One pad serves the heavy sliding guides of a container carrier: telescopic booms, side-shift carriages, twin-lift saddles and the hoist's guides on the legs.

- It sits on a steel plate with a 4 mm shim between, and runs against greased steel.
- Room on the tightest seat: 341 mm along the motion between two steel stops, 86 mm across, and 20.5 mm from shim to running face. It is under a carriage's roof. The stops stand 16 mm off the plate. The chain links on the carriage's two hanger pins let it rise only 9 mm before they meet the beam, and a bolted keeper plate under the beam only 10 mm.
- Two M8 bolts come through the plate from behind, 280 mm apart along the motion (on the saddles, across it), and reach 14 to 16 mm past the shim.
- Load: up to 430 kN standing, and 71 kN while sliding at 100 mm/s. Lightly loaded guides run at 400 mm/s.
- Rain and salt air must not change its fit.
- A worn pad has to come out without a boom or carriage being taken off the machine.
- 1,680 a year.

Acetal slides well on greased steel and takes up little water, so 0.5 mm of play survives the rain. The pad is 340 × 80 × 20 mm, sawn from flat strip. At 1,680 a year in one size, strip stock needs no mould.

Less its lead-ins and holes, the face is about 26,600 mm². 430 kN gives 16 MPa standing and 71 kN gives 2.7 MPa sliding, both well below acetal's strength.

The two M8 threads are tapped into the pad itself, so nothing holds it from the running side. Under a carriage's roof the stops still trap it, as they overlap it by 12 mm. The shim is as long and trapped with it, so 24 mm of pad and shim must pass under a 16 mm stop: that takes 40 mm between roof and running face, where there are 24.5 mm. The carriage must rise 15.5 mm, more than the chain links and the keeper plate allow. So the spreader is set down, the carriage's two hanger pins are drawn, the keeper plate is unbolted and the carriage jacked up until that gap is 42 mm; the carriage stays on the machine. With the 4 mm shim, the bolts end at least 4 mm below the face, which is the wear they allow. Both short upper edges have 3 mm chamfers, which ride over grease and weld steps instead of scraping. On the saddles the pad moves sideways and its square long edges lead, so the chamfers do nothing there; those pads slide on flat plate, with no container on the saddle.

The model, in CadQuery:

```python
"""Slide pad."""

import cadquery as cq

PAD_L = 340
PAD_W = 80
PAD_T = 20
PAD_LEAD = 3
PAD_BOLTS = [(-140, 0), (140, 0)]


def make_slide_pad():
    """Bolted from behind its plate. Where stops hold its ends, the guide is jacked open to take it out."""
    return (
        cq.Workplane("XY")
        .box(PAD_L, PAD_W, PAD_T, centered=(True, True, False))
        .edges("|Y and >Z")
        .chamfer(PAD_LEAD)
        .copyWorkplane(cq.Workplane("XY", origin=(0, 0, PAD_T)))
        .pushPoints(PAD_BOLTS)
        .hole(8, PAD_T)
    )


result = make_slide_pad()
```
